- Core sheet for a servo rotor with low inertia; 5.16 million a year.
- Two packs, each of 43 such sheets plus an end sheet, fill 44 mm of shaft. Each should come off the press as one piece.
- Centre: knurled shaft seat of 22.1 mm with one slot, 3 mm wide, its floor 9.8 mm from the axis.
- Rim: ten magnets with a seat radius of 17.55 mm, on a 0.1 mm bed of adhesive. Neighbours stand 1.5 mm apart.
- The magnet rows of the two packs must end up 3° apart, with the same sheet in both.
- Torque 7.1 N m peak for both packs together, speed to 6,000 rpm.

One stamped sheet has to serve both packs, so the 3° is built into it. A tab in the 22 mm bore stands 1.5° off a pole's middle. Turn the second pack over and its tab leans the other way, which sets the rows 3° apart in a single shaft slot. The tab is 2.9 mm wide and 1 mm high, which clears the slot's floor by 0.2 mm.

The rim is 34.9 mm, the magnets' seat less the adhesive. Ten ribs, 1.2 mm wide and 0.7 mm high, space the magnets and leave 0.15 mm at each flank.

Ten 3.2 mm holes lie under the poles' middles, where hardly any flux runs. They take about 12% off the core's inertia. Six lanced Vs sit between the poles, in the solid parts between those holes, and lock each sheet to the next in the die.

The steel is 0.5 mm M400-50A, so 44 sheets make one 22 mm pack.

The part in build123d (millimetres):

```python
"""Rotor lamination."""

import math
from build123d import *

SHEET_T = 0.5
STATOR_ID = 42.5
STAMP_R = 0.25
INTERLOCK_L = 3
INTERLOCK_W = 1
INTERLOCK_H = 0.3
POLES, ROW_SKEW, AIR_GAP, BAND_T = 10, 3, 0.5, 0.2
MAGNET_H = 3
BED_T = 0.1
MAGNET_SEAT_R = STATOR_ID / 2 - AIR_GAP - BAND_T - MAGNET_H
CORE_D = 2 * (MAGNET_SEAT_R - BED_T)
CORE_BORE, CORE_RIB_W, CORE_RIB_H, CORE_RIB_R = 22, 1.2, 0.7, 0.45
CORE_HOLE, CORE_HOLE_CIRCLE, CORE_INTERLOCK_CIRCLE = 3.2, 27.4, 28.4
TAB_W = 2.9
TAB_H = 1


def polar(radius, angle):
    return radius * math.cos(math.radians(angle)), radius * math.sin(math.radians(angle))


CORE_INTERLOCKS = [(*polar(CORE_INTERLOCK_CIRCLE / 2, side + a), turn) for side in (0, 180) for a, turn in ((-180 / POLES, 90), (180 / POLES, 90), (90, 0))]  # between the poles


def interlock():
    """A flat V, lanced along both sides. It grips by its flanks, and is free along its length."""
    with BuildPart() as ridge:
        with BuildSketch(Plane.XZ):
            Trapezoid(INTERLOCK_L, INTERLOCK_H, 45, align=(Align.CENTER, Align.MIN))
        extrude(amount=INTERLOCK_W / 2, both=True)
    return ridge.part


def core_rim():
    with BuildSketch() as rim:
        Circle(CORE_D / 2)
        with PolarLocations(CORE_D / 2, POLES, 180 / POLES):
            RectangleRounded(2 * CORE_RIB_H, CORE_RIB_W, CORE_RIB_R)  # ribs that space the magnets
    return rim.sketch


def rotor_outline():
    with BuildSketch() as blank:
        add(core_rim())
        Circle(CORE_BORE / 2, mode=Mode.SUBTRACT)
        with PolarLocations(CORE_BORE / 2, 1, ROW_SKEW / 2):
            RectangleRounded(2 * TAB_H, TAB_W, STAMP_R)
        with PolarLocations(CORE_HOLE_CIRCLE / 2, POLES):
            Circle(CORE_HOLE / 2, mode=Mode.SUBTRACT)  # under the poles' middles, where no flux runs
    return blank.sketch


sketch = rotor_outline()
places = CORE_INTERLOCKS

with BuildPart() as sheet:
    extrude(sketch, amount=SHEET_T, dir=(0, 0, 1))
    with Locations(*[Location((x, y), angle) for x, y, angle in places]):
        add(interlock(), mode=Mode.SUBTRACT)
        with Locations((0, 0, SHEET_T)):
            add(interlock())

result = sheet.part
```
